- Slides in the palm of a prosthetic hand and pulls one finger shut.
- Datum: centre of the link pin, on the rod's axis; x runs toward the wrist.
- Link pin: 2 mm shank fixed in this part, square to the axis. The link's near face lies 1.25 mm from the axis.
- Guide: 4.00 mm bore, 8.7 mm long. The stroke is 9.2 mm.
- A pulling seat with a 4.00 mm bore lies at x = 20 to 26. It must be able to slide forward along the rod.
- Behind it, from x = 26: a sleeve with a 2.55 mm bore and a 1 mm flange that needs a stop, a spring 10.5 mm long round the sleeve, a 0.5 mm washer and an M2.5 nut 2 mm high.
- Load: 340 N of tension; the seat is pulled 4.25 mm off the axis.
- Greased, dry. Yearly need: 120.

Everything on this rod is round and in line, so it is turned from 42CrMo4, tumbled and blackened. One diameter of 3.95 mm serves both guide and seat, with 0.05 mm of clearance. It ends at x = 26 in a shoulder, where a 2.5 mm tail begins. The shoulder stops the sleeve's flange, and the tail carries sleeve, spring, washer and nut. It ends at 40.8, 0.8 mm past the nut.

At the front a milled flat lies 1.15 mm from the axis, which leaves 0.1 mm of play to the link. The pin hole is 1.98 mm, for a press fit.

The off-centre seat bends the rod: 340 N x 4.25 mm = 1,445 N mm, or about 240 MPa in the full diameter. The M2.5 thread sees 340 / 3.4 = 100 MPa. Mild steel would have little left for the bending. The section at the pin hole is weaker still, and is to be tested.

The model, in CadQuery:

```python
"""Pull rod."""

import cadquery as cq

PRESS, RUN, PLAY = 0.02, 0.05, 0.1  # interference of a pressed pin, clearance of a running one, side play
LINK_PIN = 2
BONE_T = 2.5
LINK_SLIT = 1.8
BONE_OUT = LINK_SLIT / 2 + BONE_T
DRIVE_Z = BONE_OUT + 0.15  # near face of the drive link
ROD_Z = 2.3
ROD_D = 4
ROD_TAIL = 2.5
SEAT_X = 20
SEAT_SIZE = (6, 6.4, 6.4)
SPRING_LENGTH, SPRING_FLANGE = 10.5, 1
ROD_SHOULDER = SEAT_X + SEAT_SIZE[0]
ROD_LENGTH = ROD_SHOULDER + SPRING_FLANGE + SPRING_LENGTH + 3.3

ROD_R = (ROD_D - RUN) / 2
PULL_ROD = [
    (-2.2, 0),
    (-2.2, ROD_R - 0.3),
    (-1.9, ROD_R),
    (ROD_SHOULDER, ROD_R),
    (ROD_SHOULDER, ROD_TAIL / 2),
    (ROD_LENGTH - 0.3, ROD_TAIL / 2),
    (ROD_LENGTH, ROD_TAIL / 2 - 0.3),
    (ROD_LENGTH, 0),
]
ROD_FLAT, ROD_FLAT_END = DRIVE_Z - PLAY - ROD_Z, 2.5

flat = (
    cq.Workplane("XY", origin=(-3, -3, ROD_FLAT))
    .box(ROD_FLAT_END + 3, 6, 3 - ROD_FLAT, centered=False)
)
pin_hole = (
    cq.Workplane("XY", origin=(0, 0, ROD_FLAT))
    .circle((LINK_PIN - PRESS) / 2)
    .extrude(-4)
)

result = (
    cq.Workplane("XY")
    .polyline(PULL_ROD)
    .close()
    .revolve(360, (0, 0, 0), (1, 0, 0))
    .cut(flat)
    .cut(pin_hole)
)
```
